Part: a level member that joins a robot's hanging bracket to the top rail of its frame.

Take x along the member from the knee, y sideways, z up.

- At x = 0 it meets a steel tube 80 mm square, which leaves at 45 degrees toward -x and +y.
- At x = 229 mm it meets the flat side of an 80 mm square steel rail, at right angles.
- Top and bottom faces of all three lie flush.
- Worst load, in an emergency stop: 2.5 kN vertical at x = -136, y = 150.
- A bundle of cables some 70 mm wide lies along the top of one of them.

All joints are permanent. Two per robot, 120 a year, indoors, painted.

The load sits 365 mm from the rail and 150 mm off the axis, so the member is bent and twisted at once. A closed box section suits both. I use 80 mm square tube in mild steel S235 with a 4 mm wall, sawn from stock and welded at both ends.

Bending at the rail is 2.5 kN × 0.365 m = 910 N m. With a section modulus of about 28,000 mm³ that gives 33 MPa, and the stiffness left over helps the robot more than the strength does.

The knee turns 45 degrees, so this end is sawn at 22.5 degrees and both tubes meet with equal outlines. The centre line measures 229 mm, and the -y side, on the outside of the bend, is 17 mm longer. The other end is square. The flat top carries the cables without a tray.

The model, in CadQuery:

```python
"""Long link."""

import math
import cadquery as cq

FRAME_TUBE, FRAME_WALL, FRAME_CORNER = 80, 4, 8
FRAME_U, FRAME_V, FRAME_TURN = 715, 850, 45
STUB_Y = 150
KNEE_X = 672
KNEE_OUT = (KNEE_X + STUB_Y) * math.cos(math.radians(FRAME_TURN))
LINK_L = (FRAME_U - FRAME_TUBE / 2 - KNEE_OUT, FRAME_V - FRAME_TUBE / 2 - KNEE_OUT)

MITRE = FRAME_TURN / 2
length = LINK_L[1]
start_mitre = MITRE
end_mitre = 0


def bar(size, corner):
    return (
        cq.Workplane("YZ", origin=(-FRAME_TUBE, 0, 0))
        .rect(size, size)
        .extrude(length + 2 * FRAME_TUBE)
        .edges("|X")
        .fillet(corner)
    )


tube = bar(FRAME_TUBE, FRAME_CORNER).cut(
    bar(FRAME_TUBE - 2 * FRAME_WALL, FRAME_CORNER - FRAME_WALL)
)

# Side profile between the two mitres, wider than the tube
start = FRAME_TUBE * math.tan(math.radians(start_mitre))
end = FRAME_TUBE * math.tan(math.radians(end_mitre))
profile = (
    cq.Workplane("XY")
    .polyline([
        (-start, -FRAME_TUBE),
        (length + end, -FRAME_TUBE),
        (length - end, FRAME_TUBE),
        (start, FRAME_TUBE),
    ])
    .close()
    .extrude(FRAME_TUBE, both=True)
)

result = tube.intersect(profile)
```
